Close the top of the electronics case on a small survey boat. The case rides on an open deck in sun and spray, and may go under with the boat.

Datum: the middle of the case's rim.

- Rim: 242 x 110 mm outside with 17 mm corners; opening 226 x 94 mm.
- A groove 5.6 mm wide and 5 mm deep runs round the rim. It begins 1.2 mm in from the outside, and holds a foam gasket 4.6 mm wide and 5 mm thick, to be pressed to 3.5 mm.
- Six M3 inserts, 5 mm long, at 0 and 92 mm each way along the case and 58 mm to each side. The screws are M3 x 12 socket heads.
- IP67: 1 m of water, or 0.01 MPa.
- Leads inside stay below the rim.
- 50 a year, with no money for a mould.

At this volume and without a mould, the lid is printed. ASA stands the sun. It is printed solid on its top face, then coated, since printed layers can weep.

A tongue 4.6 mm wide and 1.5 mm high enters the 5 mm groove and leaves the gasket 3.5 mm, a squeeze of 30%. The lid's face then meets the rim, so hard screwing cannot crush the foam further.

Six lugs carry the screws outside the seal. Their heads sink in counterbores that leave 7 mm under them, so an M3 x 12 fills its 5 mm insert.

The lid is 22 mm high with a 7 mm bevel round its top. The top is 3.5 mm thick, and 2.3 mm under its four shallow grooves. As a simple strip 94 mm wide, even 2.3 mm throughout would see 0.75 × 0.01 × 94² / 2.3² = 12.5 MPa under 1 m of water.

CAD program (FreeCAD, mm):

```python
"""Survey lid."""

import FreeCAD as App
import Part
from FreeCAD import Vector

length, width, lid = 232, 100, 22
lugs = (-92, 0, 92)
CORNER = 12
RIM = 5
LID_BEVEL = 7
WALL, LID_TOP = 3, 3.5
CASE_LUG_W, CASE_LUG_OUT, LID_SCREW_OUT, LID_GRIP = 12, 13, 8, 7
LID_HOLE, LID_COUNTERBORE = 4, 6.6
LIP = 1.2
SPIGOT_H = 1.5
SPIGOT_PLAY = 0.5
GROOVE_W = 5
GROOVE_DEPTH = 1.2
SURVEY_GROOVES = (14, 34)


def case_block(grow, z, height):
    l, w = length + 2 * grow, width + 2 * grow
    box = Part.makeBox(l, w, height, Vector(-l / 2, -w / 2, z))
    uprights = [e for e in box.Edges if e.BoundBox.ZLength > height / 2]
    return box.makeFillet(CORNER + grow, uprights)


def gasket_spigot():
    outer = case_block(RIM - LIP - SPIGOT_PLAY, -SPIGOT_H, SPIGOT_H)
    inner = case_block(LIP + SPIGOT_PLAY - WALL, -2 * SPIGOT_H, 4 * SPIGOT_H)
    return outer.cut(inner)


def lug_block(x):
    y = width / 2 + CASE_LUG_OUT
    x0 = x - CASE_LUG_W / 2
    profile = Part.makePolygon([
        Vector(x0, -y, 0),
        Vector(x0, y, 0),
        Vector(x0, y, lid - 1),
        Vector(x0, y - 1, lid),
        Vector(x0, -y + 1, lid),
        Vector(x0, -y, lid - 1),
        Vector(x0, -y, 0),
    ])
    return Part.Face(profile).extrude(Vector(CASE_LUG_W, 0, 0))


def groove_slot(y):
    r = GROOVE_W / 2
    end = length / 2 - CORNER
    x = end - r
    z = lid - GROOVE_DEPTH
    a, b = Vector(-x, y - r, z), Vector(x, y - r, z)
    c, d = Vector(x, y + r, z), Vector(-x, y + r, z)
    outline = Part.Wire([
        Part.LineSegment(a, b).toShape(),
        Part.Arc(b, Vector(end, y, z), c).toShape(),
        Part.LineSegment(c, d).toShape(),
        Part.Arc(d, Vector(-end, y, z), a).toShape(),
    ])
    return Part.Face(outline).extrude(Vector(0, 0, 2 * GROOVE_DEPTH))


def lid_screws():
    return [(x, s * (width / 2 + LID_SCREW_OUT)) for x in lugs for s in (-1, 1)]


cover = case_block(RIM, 0, lid)
top_edges = [e for e in cover.Edges if e.BoundBox.ZMin > lid - 0.01]
cover = cover.makeChamfer(LID_BEVEL, top_edges)

cover = cover.multiFuse([lug_block(x) for x in lugs] + [gasket_spigot()]).removeSplitter()

cover = cover.cut(case_block(-WALL, -lid, 2 * lid - LID_TOP))

for x, y in lid_screws():
    hole = Part.makeCylinder(LID_HOLE / 2, lid + 2, Vector(x, y, -1))
    counterbore = Part.makeCylinder(LID_COUNTERBORE / 2, lid - LID_GRIP + 1, Vector(x, y, LID_GRIP))
    cover = cover.cut(hole).cut(counterbore)

for y in SURVEY_GROOVES:
    for s in (-1, 1):
        cover = cover.cut(groove_slot(s * y))

result = cover.removeSplitter()
Part.show(result)
```
